This part sits on the rear end of a tool slide and holds four M6 stop screws, each of which must be adjustable. Seen from the front and measured from the lower left corner of the slide's end face, which is 80 mm wide and 40 mm high, the screws belong at x −7.5, 3.3, 18.7 and 29.5 mm, and at z 43.7, 54.5, 54.5 and 43.7 mm. One at a time meets a fixed finger and stops the slide against 754 N, pressing the part onto the slide. The slide's guideway fills the space below z 12 mm. To the right of x 49 mm a chute swings past at z 41.5 mm. A fixed plate stands 47 mm behind the slide, which travels 30 mm toward it. Oil and chips are about. Three a year.

Travel leaves 17 mm between slide and fixed plate. A 12 mm plate uses that well: it gives the stop screws 9 to 10.5 mm of thread and still has room for their lock nuts.

The outline has a step, so it is cut by laser from S235 and then drilled, tapped and counterbored on a mill. The left part rises 22 mm above the slide to reach the screws. The right part ends level with the slide's top, under the chute. The lower edge stays 3 mm above the guideway.

Two M6 screws with sunk heads hold the low part to the slide. The stop force presses the plate on, but the upper screws lie 14.5 mm above the slide's edge. There the plate bends with 754 × 14.5 = 10.9 N m over a section of 56 × 12² / 6 = 1344 mm³. That is 8 MPa, so it hardly gives.

CAD program (build123d, mm):

```python
"""Cross carrier, drawn in the machine's coordinates: the brief's corner of the slide lies at x 398, y 281, z 968.
The finished solid has its origin at the plate's own lower front left corner, 18 mm left of the slide's corner and 15 mm above it."""

import math
from typing import NamedTuple
from build123d import *

RIGHT = (1, 0, 0)
BACK = (0, 1, 0)
FRONT = (0, -1, 0)
UP = (0, 0, 1)
DOWN = (0, 0, -1)
SINKING = (Align.CENTER, Align.CENTER, Align.MAX)
CLEARANCE = {3: 3.4, 4: 4.5, 5: 5.5, 6: 6.6, 8: 9, 10: 11}
COUNTERBORE = {4: 8, 5: 10, 6: 11, 8: 15}


def sin(angle):
    return math.sin(math.radians(angle))


def cos(angle):
    return math.cos(math.radians(angle))


def aim(point, way, side=None):
    """A place whose z axis points that way, and whose x axis points to that side."""
    side = side or (BACK if abs(Vector(way).X) > 0.9 else RIGHT)
    return Plane(origin=point, x_dir=side, z_dir=way).location


def spot(place, *point):
    """Where a point of a placed piece lies."""
    return tuple((place * Pos(*point)).position)


class Room(NamedTuple):
    """The space that a prismatic piece fills. Its lower front left corner is the piece's origin."""
    x0: float
    x1: float
    y0: float
    y1: float
    z0: float
    z1: float

    at = property(lambda s: Pos(s.x0, s.y0, s.z0))
    size = property(lambda s: (s.x1 - s.x0, s.y1 - s.y0, s.z1 - s.z0))
    x = property(lambda s: (s.x0 + s.x1) / 2)
    y = property(lambda s: (s.y0 + s.y1) / 2)
    z = property(lambda s: (s.z0 + s.z1) / 2)

    def datum(self):
        """Lets features be placed by the machine's coordinates."""
        return Locations((-self.x0, -self.y0, -self.z0))

    def plan(self):
        """Sketch plane on the underside, in the machine's x and y; it extrudes upward."""
        return Plane(origin=(-self.x0, -self.y0, 0))

    def face(self):
        """Sketch plane on the back, in the machine's x and z; it extrudes to the front."""
        return Plane(origin=(-self.x0, self.y1 - self.y0, -self.z0), x_dir=RIGHT, z_dir=FRONT)

    def end(self):
        """Sketch plane on the left end, in the machine's y and z; it extrudes to the right."""
        return Plane(origin=(0, -self.y0, -self.z0), x_dir=BACK, z_dir=RIGHT)


class Fasteners:
    """A set of like screws or nuts. seats: where they bear; way: where their heads point; sunk: depth of the counterbore."""
    sets = []

    def __init__(self, kind, d, length, way, seats, sunk=0, frame=Location()):
        self.kind, self.d, self.length, self.way, self.seats, self.sunk, self.frame = kind, d, length, way, seats, sunk, frame
        self.name = f"{kind} M{d}" + (f"x{length}" if length else "")
        first = sum(len(s.seats) for s in self.sets if s.name == self.name) + 1
        self.copies = [f"{self.name}-{first + k}" for k in range(len(seats))]
        self.sets.append(self)


BED = Room(227, 535, 45, 328, 888, 900)
WAY_PAD = Room(398, 478, 92, 314, BED.z1, BED.z1 + 5)
CROSS_SLIDE = Room(398, 478, 61, 281, 968, 1008)
CROSS_WAY = Room(403, 473, 95, 310, WAY_PAD.z1, CROSS_SLIDE.z0 + 12)
FINGER_PLANE = 34
FINGER_D = 10
STOP_CIRCLE = 20
ARC_X = 409
ARC_Z = 1004
ARC = aim((ARC_X, BED.y1, ARC_Z), BACK, UP)
ARC_ANGLES = [-67.5, -22.5, 22.5, 67.5]
CROSS_CARRIER = Room(380, 474, CROSS_SLIDE.y1, CROSS_SLIDE.y1 + 12, CROSS_WAY.z1 + 3, 1030)
CARRIER_STEP_X = 436  # right of this it lies low, under the path of the chute
CROSS_CARRIER_SCREWS = Fasteners("Cap screw", 6, 16, BACK, [(x, CROSS_CARRIER.y1 - 6.5, 995) for x in (446, 465)], sunk=7)
CROSS_FEEDS = (28, 28.5, 29.5, 29)  # how far the slide travels until each screw meets its finger
CROSS_STOPS = Fasteners("Stop screw", 6, 45, DOWN, [(STOP_CIRCLE * cos(a), STOP_CIRCLE * sin(a), FINGER_PLANE - FINGER_D / 2 - 45 - feed) for a, feed in zip(ARC_ANGLES, CROSS_FEEDS)], frame=ARC)
CROSS_STOP_NUTS = Fasteners("Thin nut", 6, 0, UP, [(a, b, CROSS_CARRIER.y1 - BED.y1) for a, b, _ in CROSS_STOPS.seats], frame=ARC)


def hole(d, points, way, depth):
    """Holes into a face that looks that way."""
    with Locations(*[aim(p, way) for p in points]):
        Cylinder(d / 2, depth, align=SINKING, mode=Mode.SUBTRACT)


def clear(*sets):
    """Clearance holes and counterbores for these screws."""
    for s in sets:
        hole(CLEARANCE[s.d], s.seats, s.way, s.length)
        if s.sunk:
            hole(COUNTERBORE[s.d], s.seats, tuple(-v for v in s.way), s.sunk)


def outline(points, r=0):
    """A polygon; a point may carry the radius of its corner."""
    with BuildSketch(mode=Mode.PRIVATE) as sketch:
        with BuildLine():
            Polyline(*[p[:2] for p in points], close=True)
        make_face()
        for p in points:
            if radius := (p[2] if len(p) > 2 else r):
                fillet(sketch.vertices().sort_by_distance((*p[:2], 0))[0], radius)
    face = sketch.sketch.face()
    return face if face.normal_at().Z > 0 else -face


def plate(plane, points, t, r=0, mode=Mode.ADD):
    """The polygon, drawn on that plane and extruded along its normal."""
    extrude(plane * outline(points, r), t, dir=plane.z_dir, mode=mode)


c = CROSS_CARRIER
with BuildPart() as carrier:
    plate(c.face(), [(c.x0, c.z0), (c.x1, c.z0), (c.x1, CROSS_SLIDE.z1), (CARRIER_STEP_X, CROSS_SLIDE.z1, 3), (CARRIER_STEP_X, c.z1), (c.x0, c.z1)], c.size[1])
    with c.datum():
        clear(CROSS_CARRIER_SCREWS)
        hole(6, [spot(ARC, *p) for p in CROSS_STOP_NUTS.seats], BACK, c.size[1])

result = carrier.part
```
